A status lamp sits on a circuit board under a plastic cover. This part brings its light to the cover's surface. Heights are from the board's top, positions from the lamp's centre.

- Lamp: surface-mounted, up to 0.8 mm high and 2 mm long.
- Board: 1.6 mm thick, with two 1.2 mm holes at y = ±1.75.
- Cover: underside at 4.7 mm, top at 6.15 mm, with a 3.0 x 5.4 mm window over the lamp. A film on the cover, cut away round the window, ends at 6.4 mm. The cover goes on afterwards, from above.
- The light should fill the window evenly, without a bright point.
- It must not fall in or be pulled out from outside, and needs no glue or screw.
- Indoor use.
- 40,000 a year.

No glue and no screw means that the cover has to hold the piece. A collar, 0.7 mm wider all round than the 2.5 x 4.9 mm column, sits under the window with 0.25 mm of play, so the guide can't come out and doesn't jam the cover either.

It is moulded in smoky, diffusing polycarbonate, which spreads the lamp's point of light over the window. The mould parts at the collar, and the column tapers 1° both ways from there. Its top ends flush with the film.

At the bottom an arch 2.2 mm wide and 1 mm high straddles the lamp, and the guide stands on the two legs beside it. Each leg has a 1.05 mm peg, 1.5 mm long, which locates it in the board and ends short of the underside. Small chamfers on the pegs and the top help it into board and window.

The model, in build123d:

```python
"""Light guide. Stands on the board over its lamp, located by two pegs; the cover traps its collar."""

from build123d import *

FRAME = 42
LEAD_IN = 0.3
DECK = 42.6
COVER_HEIGHT = 11.8
COVER_ROOF = 1.7
PLASTIC_DRAFT = 1
TRAY_AT = 42.3
TRAY_HEIGHT = 4.1
BOARD_THICK = 1.6
BOARD_AT = TRAY_AT + TRAY_HEIGHT
BOARD_TOP = BOARD_AT + BOARD_THICK
GUIDE_SIZE = (2.5, 4.9)
GUIDE_COLLAR, GUIDE_COLLAR_THICK, GUIDE_ARCH, GUIDE_ARCH_HEIGHT, GUIDE_PLAY = 0.7, 1, 2.2, 1, 0.25
GUIDE_SHOULDER = DECK + COVER_HEIGHT - COVER_ROOF - BOARD_TOP - GUIDE_PLAY
GUIDE_PEG_D = 1.05
GUIDE_PEG_Y = 1.75
GUIDE_PEG_LENGTH = 1.5
ON_FLOOR = (Align.CENTER, Align.CENTER, Align.MIN)
HANGING = (Align.CENTER, Align.CENTER, Align.MAX)

with BuildPart() as guide:
    with BuildSketch(Plane.XY.offset(GUIDE_SHOULDER)) as plan:
        Rectangle(*GUIDE_SIZE)
    extrude(amount=COVER_ROOF + GUIDE_PLAY, taper=PLASTIC_DRAFT)
    extrude(plan.sketch, amount=-GUIDE_SHOULDER, taper=PLASTIC_DRAFT)
    chamfer(guide.edges().group_by(Axis.Z)[-1], LEAD_IN)
    with Locations((0, 0, GUIDE_SHOULDER)):
        Box(GUIDE_SIZE[0] + 2 * GUIDE_COLLAR, GUIDE_SIZE[1] + 2 * GUIDE_COLLAR, GUIDE_COLLAR_THICK, align=HANGING)
    Box(FRAME, GUIDE_ARCH, GUIDE_ARCH_HEIGHT, align=ON_FLOOR, mode=Mode.SUBTRACT)
    with Locations((0, -GUIDE_PEG_Y), (0, GUIDE_PEG_Y)):
        Cylinder(GUIDE_PEG_D / 2, GUIDE_PEG_LENGTH, align=HANGING)
    chamfer(guide.edges().group_by(Axis.Z)[0], LEAD_IN / 2)

result = guide.part
```
